- First bone of a robot finger, between knuckle and middle joint. It curls through 90° toward -x.
- Datum: knuckle axis along y; the finger points to -z when straight.
- Knuckle: a 3 mm pin across a slot 12.6 mm wide in the finger's carrier.
- Actuator: a rod eye 2.6 mm thick pushes with up to 190 N on a 2.5 mm pin at x 5.7, z 5.7, from a pivot in the carrier at x 5.7, z 51.7.
- Fingertip: a tongue 9 mm wide turns on a 3 mm pin at z = -45.
- A steel link, 2 mm thick, runs in the finger's mid-plane from a 2.5 mm pin across the carrier's slot at x -5, z 5 to a pin in the fingertip at x 5, z -40, crossing the finger's middle between the two joints.
- Fingers stand 20 mm apart.
- Palm cover: at the little finger, the nearest, its edge is at z = 8, from x -16 to -18.
- It touches what the hand grips, so no sharp edges.
- 400 a year.

The bone is a lever, a fork and a hollow for the link in one piece. Cutting that from solid would take several set-ups. Sintered PA12 makes it directly, and tumbling smooths the gripping faces.

The root is 12 mm wide and has 0.3 mm of play each side in the carrier. A 3.2 mm slot splits it for the rod eye and the link, leaving two cheeks of 4.4 mm. The actuator's 190 N on the 2.5 mm pin presses them with 190/(2 × 4.4 × 2.5) = 8.6 MPa, which nylon stands. Its lever arm is 5.7 mm at both ends of the curl and longer between, so the torque is at least 1.08 N m.

The body is 18 mm wide, 2 mm less than the finger spacing, with 5 mm corner radii. At the far end a 9.6 mm slot takes the fingertip's tongue between 4.2 mm walls. The link's slot runs the whole length between the two joints.

At full curl the link's pin in the carrier leaves the root's back only 5 - 2.5/2 = 3.75 mm from the knuckle axis. With a back at 3.8 mm the finger would stop just short of 90°, so it is at 3.4 mm. That clears the pin by 0.35 mm and keeps 3.4 - 3.2/2 = 1.8 mm of nylon behind the knuckle's hole.

On the little finger a plain gripping face would then stand at z = 8.5, 0.5 mm into the palm cover. A hollow 1 mm deep runs across the face where the cover's edge comes, and clears it by 0.5 mm. Its radius of 30 mm meets the face at a blunt angle, so no sharp edge touches the grip. Over the link's slot it leaves a wall of 8.5 - 1 - 6.5 = 1 mm at the thinnest, which has only 3.2 mm to span.

The part in CadQuery (millimetres):

```python
"""Proximal phalanx."""

import math
import cadquery as cq

FAR = 500
FINGER_W = 18
FINGER_T = 17
PROXIMAL = 45
TONGUE = 9
ROOT_W = 12
PLAY = 0.3
LEVER = (5.7, 5.7)
LINK_SLOT = 3.2
KNUCKLE_PIN = 3
LINK_PIN = 2.5
ROOT_BACK = 3.4  # from the knuckle axis; clears the link's pin in the carrier at full curl
HOLLOW_D, HOLLOW_DEEP, HOLLOW_Z = 60, 1, -17  # across the gripping face, for the palm cover's edge at full curl


def belt(wheels):
    """The outline of a belt laid anticlockwise round circles (u, v, r); a negative r is a hollow, 0 a corner."""
    runs = []
    for (u, v, r), (p, q, s) in zip(wheels, wheels[1:] + wheels[:1]):
        way = math.atan2(q - v, p - u) - math.asin((s - r) / math.hypot(p - u, q - v))
        out = cq.Vector(math.sin(way), -math.cos(way))
        runs.append((cq.Vector(u, v) + out * r, cq.Vector(p, q) + out * s))
    outline = cq.Workplane("XZ").moveTo(runs[0][0].x, runs[0][0].y)
    for (_, b), (c, _) in zip(runs, runs[1:] + runs[:1]):
        outline = outline.lineTo(b.x, b.y)
        if (c - b).Length > 1e-6:
            outline = outline.tangentArcPoint((c.x, c.y), relative=False)
    return outline.close()


def pin_hole(d, x, z):
    return cq.Workplane("XZ").center(x, z).circle(d / 2).extrude(FAR, both=True)


def finger_root():
    """The tongue that turns in the carrier, with the lever that the actuator pushes."""
    return belt([(0, 0, ROOT_BACK), (0, -14, ROOT_BACK), (4, -14, 3), (*LEVER, 3.2)]).extrude(ROOT_W / 2, both=True)


phalanx = (
    cq.Workplane("XY", origin=(0, 0, -11))
    .rect(FINGER_T, FINGER_W)
    .extrude(11 - PROXIMAL - FINGER_T)
    .edges("|Z")
    .fillet(5)
    .intersect(belt([(0, 0, 12), (0, -PROXIMAL, 7)]).extrude(FINGER_W, both=True))
    .cut(pin_hole(HOLLOW_D, HOLLOW_DEEP - FINGER_T / 2 - HOLLOW_D / 2, HOLLOW_Z))
    .union(finger_root())
    .cut(cq.Workplane("XY").box(40, LINK_SLOT, 34))
    .cut(pin_hole(KNUCKLE_PIN + 0.2, 0, 0))
    .cut(pin_hole(LINK_PIN, *LEVER))
    .cut(cq.Workplane("XY").rect(FINGER_T - 4, LINK_SLOT).extrude(-PROXIMAL))
    .cut(cq.Workplane("XY", origin=(0, 0, -PROXIMAL)).box(40, TONGUE + 2 * PLAY, 24))
    .cut(pin_hole(KNUCKLE_PIN, 0, -PROXIMAL))
)

result = phalanx
```
